A technician must be able to take the battery charger out of a disinfection robot from behind, without reaching its far end. This part carries the charger. Datum: the outer face of the chassis's rear bulkhead, and the charger's centre line.

- Charger: 3.2 kg, case 164 x 130 mm, its middle 103 mm ahead of the datum. It has four M5 fixing holes, 181.5 mm apart lengthwise and 90 mm across.
- A crossbar stands 211 to 214 mm ahead. It has a slot 54 mm wide and 3 mm high.
- The bulkhead's top edge is 7 mm below the slot's lower edge. It holds two M5 nuts, 40 mm to each side and 16 mm below the slot's lower edge.
- Chassis walls stand 78 mm to the right and 106 mm to the left.
- A fixed shelf starts 1 mm behind the datum, its top 26 mm below the slot's lower edge. The charger comes out over it.
- Jolts of 3 g, so about 100 N.
- Warm, dry air.
- 300 a year.

The far end can't be reached, so it must hold itself. A tongue 50 mm wide runs 16 mm out of the floor and through the crossbar's slot, which carries it and keeps it down. The near end takes the only two screws.

One piece of 2 mm S235 does this, laser cut and bent once. The floor is 130 mm wide, like the charger. At the rear it turns down into a lip 26 mm high, which lies against the bulkhead, brings the screw holes in front of the nuts and ends 2 mm above the shelf. These holes are 6.6 mm for M5 screws, because slot and nuts belong to different sheets.

Even if 100 N were spread over the 211 mm span, the floor would see about 30 MPa (2.6 N m on 130 x 2² / 6).

A 2 mm sheet is too thin for a good M5 thread, so the floor has four 6.4 mm holes for pressed-in nuts, which take the charger's screws.

The part in FreeCAD (millimetres):

```python
"""Charger sled. x runs to the rear, y to the right and z up. The bulkhead's outer face lies at x = 335, the charger's centre line at y = 14, the floor's top at z = 0."""

import math
import FreeCAD as App
import Part
from FreeCAD import Vector

SIDES = (-1, 1)  # left, right
CLEAR = {3: 3.4, 4: 4.5, 5: 5.5, 6: 6.6, 8: 9}
CLINCH = {4: (5.4, 7.9, 2), 5: (6.4, 8.7, 2), 6: (8.7, 11, 4)}  # self-clinching nuts: hole, body, height
THIN = 2
BAY_X = (-355, 335)
SLED_X = 132
SLED_Z = 246
SLED_LIP = 26
SLED_BOLTS = [(-26, 228), (54, 228)]
TONGUE = (16, 50)
CHARGER = {"at": (232, 14, SLED_Z), "size": (164, 130, 86), "screw": 5}


def foot_holes(unit):
    length, width, _ = unit["size"]
    screw = unit["screw"]
    across = [s * (width / 2 - 4 * screw) for s in SIDES] if width > 60 else [0]
    return [(s * (length / 2 + 1.75 * screw), y) for s in SIDES for y in across]


def unit_bolts(unit):
    x0, y0, _ = unit["at"]
    return [Vector(x0 + x, y0 + y, 0) for x, y in foot_holes(unit)]


def holes(shape, places, d, axis):
    """Round holes along an axis, right through."""
    return shape.cut([Part.makeCylinder(d / 2, 4000, place - axis * 2000, axis) for place in places])


def lip(root, out, way, length, height, t):
    """A flange bent with an inside radius t. root: the middle of the edge, on the sheet's inner face; it leaves along out and turns to way; height is taken outside."""
    axis = out.cross(way)
    start = root - axis * (length / 2)

    def point(u, v):
        return start + out * u + way * v

    def bend(r):
        k = r * math.sqrt(0.5)
        return Part.Arc(point(0, t - r), point(k, t - k), point(r, t)).toShape()

    inner, outer = bend(t), bend(2 * t)
    leg = Part.makePolygon([point(t, t), point(t, height - t), point(2 * t, height - t), point(2 * t, t)])
    end = Part.makeLine(point(0, -t), point(0, 0))
    profile = Part.Wire([inner] + leg.Edges + [outer, end])
    return Part.Face(profile).extrude(axis * length)


def tongued_sheet(x0, x1, wide, tongue_x):
    """The sled's floor, with a tongue at one end."""
    sheet = Part.makeBox(x1 - x0, wide, THIN, Vector(x0, -wide / 2, -THIN))
    tongue = Part.makeBox(2 * TONGUE[0], TONGUE[1], THIN, Vector(tongue_x - TONGUE[0], -TONGUE[1] / 2, -THIN))
    tongue = tongue.makeFillet(6, [e for e in tongue.Edges if e.BoundBox.ZLength > THIN / 2])
    return sheet.fuse(tongue).removeSplitter()


root, wide = BAY_X[1] - THIN, CHARGER["size"][1]
sled = tongued_sheet(SLED_X, root, wide, SLED_X)
sled = sled.fuse(lip(Vector(root, 0, -THIN), Vector(1, 0, 0), Vector(0, 0, -1), wide, SLED_LIP, THIN)).removeSplitter()
sled = sled.translated(Vector(0, CHARGER["at"][1], 0))
sled = holes(sled, [Vector(0, y, z - SLED_Z) for y, z in SLED_BOLTS], CLEAR[6], Vector(1, 0, 0))
sled = holes(sled, unit_bolts(CHARGER), CLINCH[5][0], Vector(0, 0, 1))

result = sled
Part.show(result)
```
